- What it does: holds a sunlight sensor level on top of a drone's mast, with nothing above the sensor.
- Datum: the mast's upper shoulder. Above it stands a 6 mm spigot, 15 mm long, to be bonded in.
- The sensor's base is 49 × 60 mm, with two M3 threads on its long centre line, 27 mm either side of the mast's axis. It should sit 35 to 40 mm above the shoulder.
- Its lead comes out underneath at x = 21.5, y = 17 mm and ends in a 9 × 4 mm plug, which must pass through.
- Worst load: a 27 N sideways push at the sensor's base.
- It stands in rain and must not hold water.
- Weight at this height counts double. 100 a year.

From a 6 mm spigot to a 60 mm sensor the natural shape is a cone, and weight asks for a hollow one. That is a print in PA12. The cone grows to 44 mm in diameter over 19 mm of height and runs on as a short cylinder to the tray, 34 mm up. An inner sleeve holds the full 15 mm of spigot. The push gives 27 × 38.5 = 1.0 N m there, a couple of roughly 100 N over 10 mm of glue.

The tray is 55 × 67 mm outside with 2 mm walls, so the sensor has 1 mm or more all round. Two pads lift it 2.5 mm off the floor, to 38.5 mm, and its screws come up from below.

A 6 × 12 mm slot outside the cone passes the plug. Water leaves by four 2.5 mm holes in the tray's corners and one at the foot of the cone, where it would otherwise collect round the sleeve.

The part in FreeCAD (millimetres):

```python
"""Sensor tray. A hollow cone that widens into the light sensor's tray; origin on the mast's upper shoulder."""

import FreeCAD as App
import Part
from FreeCAD import Vector

M3_CLEAR = 3.4
WALL = 2
LEAD_SLOT = (6, 12)
MAST_SPIGOT_D = 6
MAST_SPIGOT_L = 15
TRAY, TRAY_Z, CONE_D, CONE_H = (55, 67, 9), 34, 44, 19
SENSOR_Z = 38.5
SENSOR_SCREW_Y = 27
SENSOR_LEAD_AT, TRAY_DRAIN_D, TRAY_DRAIN_AT = (21.5, 17), 2.5, (23.5, 29.5)


def half_section(points):
    """A closed outline of (radius, height) points, to be revolved about Z."""
    corners = [Vector(x, 0, z) for x, z in points]
    return Part.Face(Part.makePolygon(corners + corners[:1]))


def rounded_box(length, width, height, radius, z):
    """A box centred on Z with rounded upright edges, its underside at z."""
    box = Part.makeBox(length, width, height, Vector(-length / 2, -width / 2, z))
    return box.makeFillet(radius, [e for e in box.Edges if e.BoundBox.ZLength > height / 2])


def slot(width, length, height, x, y, z):
    """A round-ended slot along Y, centred on (x, y), its underside at z."""
    a, b = width / 2, (length - width) / 2
    p1, p2 = Vector(x + a, y - b, z), Vector(x + a, y + b, z)
    p3, p4 = Vector(x - a, y + b, z), Vector(x - a, y - b, z)
    outline = Part.Wire([
        Part.LineSegment(p1, p2).toShape(),
        Part.Arc(p2, Vector(x, y + length / 2, z), p3).toShape(),
        Part.LineSegment(p3, p4).toShape(),
        Part.Arc(p4, Vector(x, y - length / 2, z), p1).toShape(),
    ])
    return Part.Face(outline).extrude(Vector(0, 0, height))


r, socket = CONE_D / 2, MAST_SPIGOT_D / 2 + 0.1
tray = rounded_box(*TRAY, 2, TRAY_Z)
tray = tray.cut(rounded_box(TRAY[0] - 2 * WALL, TRAY[1] - 2 * WALL, TRAY[2], 1, TRAY_Z + WALL))
tray = tray.cut(Part.makeCylinder(r - WALL, WALL, Vector(0, 0, TRAY_Z)))
cone = half_section([(socket, 0), (socket + 1.3, 0), (r, CONE_H), (r, TRAY_Z), (r - WALL, TRAY_Z), (r - WALL, CONE_H + 0.8), (socket + WALL, 4),
                     (socket + WALL, MAST_SPIGOT_L), (socket, MAST_SPIGOT_L)]).revolve(Vector(0, 0, 0), Vector(0, 0, 1), 360)

bars, cuts = [], []
for y in (-SENSOR_SCREW_Y, SENSOR_SCREW_Y):
    bars.append(Part.makeBox(30, 7, SENSOR_Z - TRAY_Z - WALL, Vector(-15, y - 3.5, TRAY_Z + WALL)))
    cuts.append(Part.makeCylinder(M3_CLEAR / 2, 4 * WALL, Vector(0, y, TRAY_Z - WALL)))
tray = tray.multiFuse([cone] + bars).removeSplitter()

# The slot for the sensor's plug, and drains in the tray's corners and the cone's foot
cuts.append(slot(*LEAD_SLOT, WALL, *SENSOR_LEAD_AT, TRAY_Z))
for x in (-TRAY_DRAIN_AT[0], TRAY_DRAIN_AT[0]):
    for y in (-TRAY_DRAIN_AT[1], TRAY_DRAIN_AT[1]):
        cuts.append(Part.makeCylinder(TRAY_DRAIN_D / 2, WALL, Vector(x, y, TRAY_Z)))
cuts.append(Part.makeCylinder(TRAY_DRAIN_D / 2, CONE_H, Vector(0, socket + WALL + TRAY_DRAIN_D / 2 + 0.1, 0)))

result = tray.cut(cuts).removeSplitter()
Part.show(result)
```
